- Stands inside the thin outer collar of a door lock's cylinder unit and carries the screws' clamping load past it to the door.
- Datum: the door's face and the unit's axis, z outward.
- Collar: the underside of its seat is at z = 20.7 mm, round a 30.4 mm hole. Its cone is 43.9 mm across inside at that height and 60.7 mm at z = 2.5.
- Backing plate: a flat ring at z = 1.4 mm, clear from 54.5 to 58.5 mm diameter.
- The cylinder passes through the hole. Outdoors, three lugs on it reach 15.9 mm from the axis, with their tops at z = 19.6, and must catch behind this part.
- Load: 3.75 kN along the axis from two screws.
- Damp air; hidden once fitted.
- 400,000 a year.

The load enters near the axis and leaves near the rim, so a cone is the direct path. DC01 sheet, 0.91 mm thick, is blanked, drawn, pierced and zinc plated. Nobody sees it, so it needs no better steel.

A small inward seat with a 30.4 mm hole meets the collar's seat. The wall then leans out at 35° and ends in a short upright foot, 57.4 mm in mean diameter, on the backing plate's flat ring.

At the narrow end the wall carries 3,750 / (2π × 16.5 × 0.91 × cos 35°) = 49 MPa. Bending at the two corners adds to this and is to be tested. Both corners have a 2 mm mean radius, which suits drawing.

The seat's rear face is at z = 19.8, so the cylinder's lugs pass behind it with at least 0.1 mm to spare, even where it starts to bend down.

The part in CadQuery (millimetres):

```python
"""Collar liner."""

import math

import cadquery as cq

COLLAR_T = 0.61
SEAT_Z, SEAT_HOLE = 21.3, 30.4
LINER_T, LINER_TOP_R, LINER_R, LINER_SKIRT = 0.91, 16.5, 28.7, 2.8  # leads the screws' pull from the seat to the door
BACKING_T = 0.76
BEND_R = 2  # of the middle line

hole = SEAT_HOLE

seat = SEAT_Z - COLLAR_T - LINER_T / 2
bottom = COLLAR_T + BACKING_T

# The cone's fall below the horizontal, and the centres of the bends at its ends
fall = math.atan2(seat - LINER_SKIRT, LINER_R - LINER_TOP_R)
top_x, top_z = LINER_TOP_R - BEND_R * math.tan(fall / 2), seat - BEND_R
low_x, low_z = LINER_R - BEND_R, LINER_SKIRT - BEND_R * math.tan((math.pi / 2 - fall) / 2)

# Bend radii of the two skins, and where they meet the cone
outer, inner = BEND_R + LINER_T / 2, BEND_R - LINER_T / 2
nx, nz = math.sin(fall), math.cos(fall)

result = (
    cq.Workplane("XZ")
    .moveTo(hole / 2, top_z + outer)
    .lineTo(top_x, top_z + outer)
    .tangentArcPoint((top_x + outer * nx, top_z + outer * nz), relative=False)
    .lineTo(low_x + outer * nx, low_z + outer * nz)
    .tangentArcPoint((low_x + outer, low_z), relative=False)
    .lineTo(low_x + outer, bottom)
    .lineTo(low_x + inner, bottom)
    .lineTo(low_x + inner, low_z)
    .tangentArcPoint((low_x + inner * nx, low_z + inner * nz), relative=False)
    .lineTo(top_x + inner * nx, top_z + inner * nz)
    .tangentArcPoint((top_x, top_z + inner), relative=False)
    .lineTo(hole / 2, top_z + inner)
    .close()
    .revolve(360, (0, 0, 0), (0, 1, 0))
)
```
